The head of our reception robot must stand on its steel shoulder frame, not on the plastic neck cover. Your part makes that link.

Below is a 3 mm steel shoulder plate that rises towards the back at 22.8 degrees. Above is a level, round steel flange, 60 mm across. Along the vertical neck axis, the plate's top face and the flange's underside are 65.3 mm apart. Both plates have a 26 mm hole on that axis. The lead to the face runs through, with a plug 12 x 5 mm.

The neck cover leaves at least 65 mm across inside. The worst load is a visitor's 50 N push at the top of the head, 162 mm above the flange's underside. The head does not turn. 1,000 a year, dry indoor use.

A welded steel tube does the whole job: it joins two steel plates and hides the face lead inside. I choose 30 x 2 mm tube in S235. Its 26 mm bore matches the holes in both plates and passes the plug with room to spare.

The lower end is sawn at 22.8 degrees to sit on the sloping plate, and the upper end is square. On the axis it measures 65.3 mm.

The push acts 162 + 65 = 227 mm above the lower weld and gives 11.3 N m there. On the tube's 1,155 mm³ that is about 10 MPa, far below the yield of S235. A thinner wall would also carry it, but 2 mm is easier to weld. The powder coat goes on after welding.

The part in OpenSCAD (millimetres):

```openscad
// Neck tube.

$fn = 96;

WALL = 2.5;  // moulded shells
TORSO_TOP = 1216;
COLLAR_LEAN = 0.42;
NECK_X = 60;
NECK_TOP = 1312;
PLATE = 3;
NECK_TUBE = [30, 2];

COLLAR_Z = TORSO_TOP + COLLAR_LEAN * NECK_X;
NECK_TUBE_LONG = NECK_TOP - WALL - PLATE - COLLAR_Z;
COLLAR_SLOPE = atan(COLLAR_LEAN);

module mitred_tube(d, wall, length, start, end) {
    intersection() {
        translate([0, 0, -d / 2])
            linear_extrude(length + d)
                difference() {
                    circle(d = d);
                    circle(d = d - 2 * wall);
                }
        // side view between the two mitres
        rotate([90, 0, 0])
            linear_extrude(2 * d, center = true)
                polygon([
                    [-d, -d * tan(start)],
                    [d, d * tan(start)],
                    [d, length + d * tan(end)],
                    [-d, length - d * tan(end)]
                ]);
    }
}

mitred_tube(NECK_TUBE[0], NECK_TUBE[1], NECK_TUBE_LONG, COLLAR_SLOPE, 0);
```
